- Job: the fixed cover over a cleaning robot's right drive wheel. It holds down the arm's pivot, stops the arm both ways, and anchors its spring and lift switch.
- Datum: the floor below the wheel axle; x forward, z up, y outward from the robot's centre line.
- Seat: a chassis collar at z 22, spanning x −79 to 21.4 over y 82.5 to 114, and x ±37.8 over y 102 to 130. Screw posts (2.9 mm screws) at (42.5, 106), (−28, 134.5), (−47, 78).
- Pivot shaft: 4 mm, at x −71, z 22, half sunk in the collar.
- Wheel: 68 × 18 mm, centre y 116, z 34.
- Arm: y 89 to 106, top at z 52; swings down 21°. Its motor, 24.4 mm across, sticks out beyond y 106 at x −54, z 34.
- Arm's horn: 8 mm wide, x −65, y 103 to 106, with a round end 10 mm across at z 63.5. Its spring peg, 5 mm, is at y 97.5, z 63.5.
- Spring: 7 mm across, 82.5 mm inside its hooks, 13 N.
- Switch: 6.5 × 12.8 × 5.8 mm, pressed by the horn at full drop. Its plunger stands out 2.1 mm and trips at 0.8 mm. Its two 2 mm holes lie 5 mm behind the face of the body that the plunger stands out of, one in line with the plunger, the other 6.5 mm further outward.
- Above: deck at z 74, and an air duct from z 57 up (x −54.5 to −28, y 68 to 90.5), from z 67.6 up (x −58 to −12, y 68 to 101; x −58 to −24, on to y 112) and from z 64 up (x −49 to −29, beyond y 102; x −58 to −29, beyond y 107). 60,000 a year.

The cover is ABS, moulded with 2 mm walls and open below, so it drops over the finished drive and closes the upper half of the pivot's groove. Over the wheel it rises to z 72, leaving 2 mm above the tyre. That is enough, since the wheel only moves down from there.

Over the arm, a shelf with its underside at z 52 is the upper stop. The horn passes through a slot in it. The slot's front end, at x −48, meets the horn at 21° and is the lower stop. The switch sits just ahead, and the horn's round end presses it by about 1.6 mm.

The spring's post stands at x 13, where the fitted length puts it, on a fin stretched along the pull. Its peg ends 0.4 mm under the deck, so the hook cannot climb off. A fence beside the slot keeps the other hook on the horn.

An arch lets the motor through. The parting line steps up through it, which saves a slide.

The model, in CadQuery:

```python
"""Right wheel housing. Here y points to the robot's left, so the finished part lies at negative y; it is the mirror image of the left one, which is drawn with y outward."""

import math
import cadquery as cq

WALL = 2
DRAFT = 0.6
SHUT_OFF = 3.5  # degrees, wherever the halves of a mould slide onto each other
CORNER = WALL / 2  # radius in the inside corners
CLEAR = 3.2
DECK_Z = 76
WHEEL_D = 68
AXLE_Z = WHEEL_D / 2
ARM_Y, ARM_T, ARM_R, ARM_TAIL = 89, 17, 18, -67.5
PIVOT_X, PIVOT_Z, PIVOT_D, DROP = -71, 22, 4, 21
HORN_X, HORN_W, SPRING_Y, SPRING_Z, SPRING_POST_X = -65, 8, 97.5, 63.5, 13
WELL_Y = (82.5, 102, 114, 130)  # inner wall, inner wall ahead of the arm, outer wall behind the wheel, outer wall
WELL_X = (-79, -37.8, 21.4, 37.8)
WELL_EARS = [(42.5, 106), (-28, 134.5), (-47, 78)]
SHELF_Z = AXLE_Z + ARM_R
LIFT_SWITCH_AT = (-45, 104.5, 56)
LIFT_HOLES = [(5, 0), (5, 6.5)]
MOTOR_D = 24.4


def polar(r, angle, about=(0, 0)):
    return about[0] + r * math.cos(math.radians(angle)), about[1] + r * math.sin(math.radians(angle))


def shifted(points, by):
    return [(x + by[0], y + by[1]) for x, y in points]


def lean(height, draft=DRAFT):
    """How far a drafted wall moves over a height."""
    return height * math.tan(math.radians(draft))


def disc(d, at, z0, z1, draft=DRAFT):
    """A round pin drawn at z0 and extruded to z1, narrowing on the way by the draft."""
    return cq.Workplane(origin=(at[0], at[1], z0)).circle(d / 2).extrude(z1 - z0, taper=draft)


def rect(x0, x1, y0, y1, z0, z1, r=0, draft=DRAFT):
    """A block drawn at z0 and extruded to z1, narrowing on the way by the draft."""
    profile = cq.Sketch().rect(abs(x1 - x0), abs(y1 - y0))
    if r:
        profile = profile.vertices().fillet(r)
    return (
        cq.Workplane(origin=((x0 + x1) / 2, (y0 + y1) / 2, z0))
        .placeSketch(profile)
        .extrude(z1 - z0, taper=draft)
    )


def tile(size, at, z0, z1, r):
    w, h = size[0] / 2, size[1] / 2
    return rect(at[0] - w, at[0] + w, at[1] - h, at[1] + h, z0, z1, r, 0)


def link(a, ra, b, rb, z0, z1):
    """Two circles and the tangents between them."""
    way = math.degrees(math.atan2(b[1] - a[1], b[0] - a[0]))
    spread = math.degrees(math.acos((ra - rb) / math.dist(a, b)))
    return (
        cq.Workplane(origin=(0, 0, z0))
        .moveTo(*polar(ra, way + spread, a))
        .threePointArc(polar(ra, way + 180, a), polar(ra, way - spread, a))
        .lineTo(*polar(rb, way - spread, b))
        .threePointArc(polar(rb, way, b), polar(rb, way + spread, b))
        .close()
        .extrude(z1 - z0, taper=DRAFT)
    )


def cove(part, radius=CORNER, where=lambda edge: True):
    """Rounds the inside corners of the part in hand."""
    solid = part.solids().val()

    def is_corner(edge):
        middle = edge.positionAt(0.5)
        normals = [face.normalAt(middle) for face in edge.ancestors(solid, "Face").Faces()]
        a, b = normals[0], normals[-1]
        return a.cross(b).Length > 0.3 and solid.isInside(middle + (a - b) * 0.1)

    corners = [edge for edge in solid.Edges() if where(edge) and is_corner(edge)]
    return cq.Workplane(obj=solid).newObject(corners).fillet(radius)


POST_PEG = 3.9


def horn_stop_x():
    """Where the horn's front edge meets the top of the shelf at full drop."""
    a = math.radians(DROP)
    return PIVOT_X + (HORN_X + HORN_W / 2 - PIVOT_X) / math.cos(a) + (SHELF_Z + WALL - PIVOT_Z) * math.tan(a)


def motor_arch():
    (x0, x1), y = (ARM_TAIL - 0.5, WELL_X[1] - 0.1), WELL_Y[2]
    return (
        cq.Workplane(origin=(0, 0, PIVOT_Z))
        .polyline([(x0, y - 4), (x1, y - 4), (x1, y + 1), (x1 - 4, y + 5), (x0, y + 5)])
        .close()
        .extrude(AXLE_Z + MOTOR_D / 2 + 1 - PIVOT_Z, taper=SHUT_OFF)
    )


def hollow(inset):
    x, top = WELL_X[3] - inset, WHEEL_D + 4 - inset
    room = (
        cq.Workplane("XZ", origin=(0, 90, 0))
        .polyline([(-x, PIVOT_Z), (x, PIVOT_Z), (x - 0.55, top), (0.55 - x, top)])
        .close()
        .extrude(-50)
        .edges("|Y and >Z")
        .fillet(30 - inset)
    )
    room = room.intersect(rect(-50, 50, WELL_Y[1] + inset, WELL_Y[3] - inset, PIVOT_Z, top))
    return room.union(
        rect(
            WELL_X[0] + inset, WELL_X[2] - inset, WELL_Y[0] + inset, WELL_Y[2] - inset,
            PIVOT_Z, SHELF_Z + WALL - inset, 3 - inset,
        )
    )


def make_left_wheel_housing():
    shelf = SHELF_Z + WALL
    housing = hollow(0)
    for (x, y), (dx, dy) in zip(WELL_EARS, [(-1.5, 0), (0, -1.5), (0, 1.5)]):
        size = (10.5, 8) if dx else (8, 10.5)
        housing = housing.union(tile(size, (x + dx, y + dy), PIVOT_Z, PIVOT_Z + WALL, 2))
    housing = housing.cut(hollow(WALL))
    housing = cove(
        housing,
        where=lambda edge: edge.Length() > 1 and abs(edge.positionAt(0.5).y - WELL_Y[2]) > 1,
    )

    # the pivot's rib widens upwards
    rib_top = SHELF_Z + 1
    grow = lean(rib_top - PIVOT_Z)
    housing = housing.union(
        rect(
            WELL_X[0] + 1 - grow, PIVOT_X + 3.6 + grow,
            ARM_Y + ARM_T + 0.5 - grow, ARM_Y + ARM_T + 2.5 + grow,
            rib_top, PIVOT_Z,
        )
    )
    housing = housing.cut(motor_arch())
    pivot = (
        cq.Workplane("XZ", origin=(PIVOT_X, WELL_Y[0] - 1, PIVOT_Z))
        .circle((PIVOT_D + 0.05) / 2)
        .extrude(-(WELL_Y[2] - 3 - (WELL_Y[0] - 1)))
    )
    housing = housing.cut(pivot)
    slot = (HORN_X - HORN_W / 2 - 1.6, horn_stop_x())
    housing = housing.cut(rect(*slot, SPRING_Y - 4.5, ARM_Y + ARM_T + 0.15, SHELF_Z, shelf, draft=0))

    # a fence keeps the spring on the horn's peg, and the deck keeps it on its post
    housing = housing.union(rect(*slot, SPRING_Y - 6.3, SPRING_Y - 4.6, shelf, SPRING_Z + 3))
    post_top = SPRING_Z - 0.6
    grow = lean(post_top - shelf)
    housing = housing.union(
        link((SPRING_POST_X, SPRING_Y), 2 + grow, (SPRING_POST_X + 5.5, SPRING_Y), 1.5 + grow, shelf, post_top)
    )
    housing = housing.union(disc(POST_PEG, (SPRING_POST_X, SPRING_Y), post_top, DECK_Z - WALL - 0.4))

    # seat, peg and screw hole of the lift switch
    peg, screw = shifted(LIFT_HOLES, LIFT_SWITCH_AT)
    seat = LIFT_SWITCH_AT[2]
    housing = housing.union(link(peg, 1.6, screw, 2.2, shelf, seat))
    housing = housing.union(
        rect(LIFT_SWITCH_AT[0] + 0.5, LIFT_SWITCH_AT[0] + 2, peg[1] - 2, screw[1] + 2, shelf, seat)
    )
    housing = housing.union(disc(1.95, peg, seat, seat + 3))
    floor = SHELF_Z - 0.5
    housing = housing.cut(disc(1.55 + lean(seat - floor), screw, seat, floor))

    ear_holes = cq.Workplane(origin=(0, 0, PIVOT_Z)).pushPoints(WELL_EARS).circle(CLEAR / 2).extrude(WALL)
    return housing.cut(ear_holes)


def make_right_wheel_housing():
    return make_left_wheel_housing().mirror("XZ")


result = make_right_wheel_housing()
```
